- Carries the turning barrel of a pipe camera on a fixed base, and passes its wires. Datum: the step inside the barrel, measured backward.
- Barrel: 74 mm bore behind the step, 60 mm ahead of it. It weighs under 2 kg, at most 100 mm ahead of the bearings.
- Two ball bearings 17 x 30 x 7 mm in the base, at 14.5 to 21.5 and 29.5 to 36.5. A slip ring's flange follows at 44.
- A 7 mm in-line plug must pass through, and a 10 mm silicone sleeve holds the slip ring's rotor.
- Brass drive gear: bore 22, 3.7 thick, 41 across, as near the barrel as possible. It must slip at 1.3 N m, pressed by disc springs of 22.4 bore, 1.75 high under load.
- A round circuit board, with two holes 48 apart, sits just ahead of the step.
- Greased, behind a seal; endless turning at 30°/s.
- 50 a year.

One turned piece does four jobs: it closes the barrel, forms the spindle, and carries the clutch and the board. Spindle, thread and pilot are cut in one chucking, so the barrel runs true. Aluminium is enough: 20 N at 100 mm bends a 17 mm spindle with a 10 mm bore by only 2000 / 425 = 5 N/mm².

The flange is 73.96 mm across and 4 thick. It centres in the barrel's bore, rests on the step and takes four M2.5 screws from behind. Two M3 holes hold the board.

The gear lies against the flange's back, which is one face of the clutch. A thread M22 x 1 behind it takes a nut that presses the springs and sets the slip torque. With a 3 mm nut, 2 mm stay free before the bearing.

There a 20.5 mm shoulder meets the bearing's inner ring only. A circlip groove behind the rear bearing holds the spindle in. The 10 mm bore passes the plug, and its front mouth opens at 45° so the wires don't chafe.

CAD program (FreeCAD, mm):

```python
"""Rotor hub. Closes the barrel; its hollow spindle runs in the base. Disc springs press the greased rotate gear against its flange; the nut is set on a torque gauge
so that it slips at 1.3 N m, which is 0.26 at the motor that drives the gear 5 to 1, and then stands 2 clear of the bearing.
z runs forward, and the barrel's step, the brief's datum, lies at z = -75."""

import math
import FreeCAD as App
import Part
from FreeCAD import Vector

PLAY = 0.04  # a pilot or pin is this much under its hole
SNUG = 0.01  # k5 and m6: a bearing's inner ring or a hardened dowel is this much tight; H7: an outer ring slides with as much
LEAD = 0.5  # lead-in chamfer
CLEAR = {2: 2.4, 2.5: 2.9, 3: 3.4, 4: 4.5, 5: 5.5, 6: 6.6, 8: 9, 10: 11}
B6903 = (17, 30, 7)
BASE_D = 74
REAR_BEARING_Z = -111.5
FRONT_BEARING_Z = -96.5
ROTOR_FACE = -75
ROTOR_T = 4
SPINDLE_BORE, SPINDLE_SHOULDER, SPINDLE_CLIP = 10, (20.5, 1.5), (16.2, 1.1)  # the shoulder meets the inner ring only; DIN 471 groove
ROTOR_SCREW_R = 33.5
CAMERA_BOARD_HOLE = 24
SUN_THREAD = (22, 1)


def section(*points):
    """Half section of a round piece through (r, z) points, to revolve about z."""
    corners = [Vector(r, 0, z) for r, z in points]
    return Part.Face(Part.makePolygon(corners + corners[:1]))


def polar(r, count, start=0):
    return [(r * math.cos(a), r * math.sin(a)) for a in (math.radians(start + 360 * k / count) for k in range(count))]


def at_height(z, points):
    return [Vector(x, y, z) for x, y in points]


def drilled(d, depth, places):
    """Drills to cut, going down from each place."""
    return [Part.makeCylinder(d / 2, depth, p, Vector(0, 0, -1)) for p in places]


ROTOR_SCREWS = polar(ROTOR_SCREW_R, 4, 45)
CAMERA_BOARD_HOLES = [(-CAMERA_BOARD_HOLE, 0), (CAMERA_BOARD_HOLE, 0)]
SUN_THREAD_Z = FRONT_BEARING_Z + B6903[2] + SPINDLE_SHOULDER[1]

r, flange, seat_r, back, end = (B6903[0] + SNUG) / 2, (BASE_D - PLAY) / 2, (SUN_THREAD[0] - PLAY) / 2, ROTOR_FACE - ROTOR_T, REAR_BEARING_Z - 3.3
bore, groove, clip, collar, shoulder = SPINDLE_BORE / 2, SPINDLE_CLIP[0] / 2, REAR_BEARING_Z - SPINDLE_CLIP[1], SPINDLE_SHOULDER[0] / 2, FRONT_BEARING_Z + B6903[2]
hub = section((bore, end), (r - LEAD, end), (r, end + LEAD), (r, clip), (groove, clip), (groove, REAR_BEARING_Z), (r, REAR_BEARING_Z), (r, shoulder), (collar, shoulder),
              (collar, SUN_THREAD_Z - (seat_r - collar)), (seat_r, SUN_THREAD_Z), (seat_r, back), (flange, back), (flange, ROTOR_FACE - LEAD), (flange - LEAD, ROTOR_FACE),
              (2 * bore, ROTOR_FACE), (bore, ROTOR_FACE - bore)).revolve(Vector(0, 0, 0), Vector(0, 0, 1), 360)
hub = hub.cut(drilled(CLEAR[2.5], ROTOR_T, at_height(ROTOR_FACE, ROTOR_SCREWS)))
hub = hub.cut(drilled(3, ROTOR_T, at_height(ROTOR_FACE, CAMERA_BOARD_HOLES)))

result = hub
Part.show(result)
```
